Design the edge member that runs from front to back along the top and bottom of an outdoor equipment case, 240 a year. Two 2 mm panels meet along it at 90 degrees, flush with its outer faces; their edges stop 8.5 mm from the line where those faces meet. The lid and the upright panels are held by M4 x 6 screws 17 mm from that line, at the middle and 105 mm to either side. The member fits between two corner pieces 290 mm apart, each of which holds it by one M4 screw that enters 10 mm, 9 mm in from both outer faces. At the lid a 3 mm sponge cord must lie under the panel. Lifting may put 200 N on its middle.

The section is the same all along and 240 lengths are needed, so I have a profile extruded in 6063, then saw it to 290 mm and tap it.

An 8 mm band shows at the corner, rounded to 5 mm. Behind it, two 24 mm legs lie 2 mm below the outer faces and carry the panels flush. They are 4 mm thick, which is what an M4 x 6 screw has left after the panel. A thicker core holds the end port, threaded M4 for 12 mm. A 4 mm void near the corner keeps that core from becoming one solid lump.

Each leg has a groove 3.2 wide and 2 deep, so the 3 mm cord stands 1 mm proud and is squeezed. With grooves in both legs the rail fits either way round.

200 N at mid-length gives 14.5 N m. One upright leg alone would see about 50 MPa.

CAD program (FreeCAD, mm):

```python
"""Cross rail."""

import FreeCAD as App
import Part
from FreeCAD import Vector
import math

DEPTH = 350
CAP_T = 4
SKIN_Y = DEPTH / 2 - CAP_T
PANEL_T = 2
EDGE_BAND, EDGE_R = 8, 5  # what shows of an edge profile between two panels
EDGE_LEG, EDGE_WALL, EDGE_BOSS, EDGE_PORT, EDGE_VOID = 24, 4, 13, 9, (4.5, 4)
CUBE = 24
PORT_THREAD = (4, 12)
SEAL_IN = 11
SEAL_W = 3.2
SEAL_DEEP = 2
SEAL_GROOVE = [(SEAL_IN + s * SEAL_W / 2, PANEL_T + v) for s, v in ((-1, 0), (-1, SEAL_DEEP), (1, SEAL_DEEP), (1, 0))]
EDGE_HALF = [(EDGE_BAND, 0), (EDGE_BAND, PANEL_T), *SEAL_GROOVE, (EDGE_LEG, PANEL_T), (EDGE_LEG, PANEL_T + EDGE_WALL), (EDGE_BOSS, PANEL_T + EDGE_WALL), (EDGE_BOSS, EDGE_BOSS - 2)]
EDGE_OUTLINE = EDGE_HALF + [(v, u) for u, v in reversed(EDGE_HALF)]
SCREW_IN = 17  # panel screws, from the edge
CROSS_SCREWS = (-105, 0, 105)
CUBE_END = PANEL_T + CUBE
CROSS_RAIL = 2 * (SKIN_Y - CUBE_END)
PITCH = {3: 0.5, 4: 0.7, 5: 0.8, 6: 1}  # ISO metric coarse
X, Y, Z = Vector(1, 0, 0), Vector(0, 1, 0), Vector(0, 0, 1)


def holes(shape, points, d, depth, out=Z):
    for p in points:
        shape = shape.cut(Part.makeCylinder(d / 2, depth, p, out * -1))
    return shape


def edge_section(z):
    """An edge profile, measured inward from the corner of the two outer faces; the panels lie in its rebates."""
    points = [Vector(u, v, z) for u, v in [(EDGE_R, 0), *EDGE_OUTLINE, (0, EDGE_R)]]
    mid = EDGE_R * (1 - math.sqrt(0.5))
    corner = Part.Arc(points[-1], Vector(mid, mid, z), points[0]).toShape()
    return Part.Face(Part.Wire(Part.makePolygon(points).Edges + [corner]))


length = CROSS_RAIL
screws = CROSS_SCREWS

profile = edge_section(-length / 2).extrude(Z * length)
profile = holes(profile, [Vector(EDGE_PORT, EDGE_PORT, length / 2)], 4 - PITCH[4], length)
profile = holes(profile, [Vector(EDGE_VOID[0], EDGE_VOID[0], length / 2)], EDGE_VOID[1], length)
for leg, inward in ((X, Y), (Y, X)):
    profile = holes(profile, [leg * SCREW_IN + inward * PANEL_T + Z * z for z in screws], 4, EDGE_WALL, inward * -1)
for s in (-1, 1):
    profile = holes(profile, [Vector(EDGE_PORT, EDGE_PORT, s * length / 2)], *PORT_THREAD, Z * s)

result = profile
Part.show(result)
```
